- Insulates one coil side from the iron of a servo motor's stator.
- Datum: the shaft's axis. The slot runs from radius 31.9 to 46.5 mm, 4.2 mm wide at the inner end and 8.0 mm at the floor, with floor corners of 1.5 mm radius. A 2.5 mm mouth opens inward.
- The stack is 100 mm long. The coil bends away 3 mm beyond each end.
- 46 enamelled wires of 0.9 mm are pulled in through the mouth after the liner is in place, then soaked in resin.
- A separate part closes the mouth afterwards, inside this insulation.
- Drive bus up to 700 V; winding up to 155 °C.
- 240,000 a year.

At 240,000 a year the liner has to make itself on the line. The inserting machine draws laminate off a roll, folds its edges, cuts off a blank, forms it into a channel and pushes it into the slot. The laminate is PET film faced with aramid paper. The film stands the voltage; the paper stands the wires' rubbing and takes up resin.

It is 0.35 mm thick. Every tenth more would cost copper room on three sides of the slot.

The channel follows the slot's floor and both flanks. Its legs end at radius 31.9 mm, under the tooth tips, which stop it from being pulled out into the bore as the wires go in. The mouth itself stays open.

It is 106 mm long, 3 mm past the stack at each end. The wires start to bend only there, so they stay off the sharp edge of the end sheet as long as the liner stays in place.

Plain ends wouldn't keep it there. The stroke that pulls the wires in also drags the liner along the slot, and a slip of 3 mm bares that edge to the wires at one end. So each end has a cuff: 2.5 mm of laminate folded back outward, which catches on the end sheet after a slip of 0.5 mm, with 2.5 mm of liner still standing out there. On the way in, the empty channel gives way, so the leading cuff passes through the slot squeezed and springs out beyond it.

With its cuffs, the 106 mm liner takes a blank of 111 mm. A channel that is already formed would split at its corners if its ends were folded. So the roll is 111 mm wide and runs across the slot: the machine folds both edges over, cuts off the girth of one liner, and only then forms the channel.

The model, in build123d:

```python
"""Slot liner. Its legs reach up under the tooth tips, and its cuffs catch on the end sheets."""

import math
from build123d import *

SHEET, SHEETS = 0.5, 200
STACK = SHEET * SHEETS
STATOR_BORE = 62
SLOTS = 24
TOOTH_W = 4.2
TOOTH_DEPTH = 15.5
TOOTH_TIP = 0.9
SLOT_R = 1.5
SLOT_PITCH = 360 / SLOTS
SLOT_MOUTH, SLOT_FLOOR = STATOR_BORE / 2 + TOOTH_TIP, STATOR_BORE / 2 + TOOTH_DEPTH
LINER_T = 0.35  # polyester film faced with aramid paper, class F, for liners and wedges
HEAD_FROM = 3
LINER_L = STACK + 2 * HEAD_FROM
CUFF_L = 2.5  # folded back outward at each end; stops 0.5 short of the end sheet


def slope(degrees):
    return math.tan(math.radians(degrees))


def outline(points, plane=Plane.XZ):
    """A closed outline through corners (u, v), or (u, v, radius) where they are rounded; by default a half section to revolve."""
    with BuildSketch(plane) as sketch:
        Polygon(*[p[:2] for p in points], align=None)
        for u, v, *radius in points:
            if radius:
                fillet(sketch.vertices().sort_by_distance((u, v, 0))[0], radius[0])
    return sketch.sketch


def slot_half_width(radius, inset=0.0):
    """The teeth have parallel flanks, so the slot widens outward."""
    return radius * slope(SLOT_PITCH / 2) - (TOOTH_W / 2 + inset) / math.cos(math.radians(SLOT_PITCH / 2))


def slot_room(start, inset):
    """The corners of the room in a slot that lies along +x, from the radius start outward."""
    floor = SLOT_FLOOR - inset
    near, far = slot_half_width(start, inset), slot_half_width(floor, inset)
    return [(start, -near), (floor, -far, SLOT_R - inset), (floor, far, SLOT_R - inset), (start, near)]


with BuildPart() as liner:
    extrude(outline(slot_room(SLOT_MOUTH, 0), Plane.XY), LINER_L / 2, both=True)
    for way in (-1, 1):  # the cuffs lie round the channel, one thickness further out
        extrude(outline(slot_room(SLOT_MOUTH, -LINER_T), Plane.XY.offset(way * LINER_L / 2)), -way * CUFF_L)
    extrude(outline(slot_room(SLOT_MOUTH - 1, LINER_T), Plane.XY), STACK, both=True, mode=Mode.SUBTRACT)

result = liner.part
```
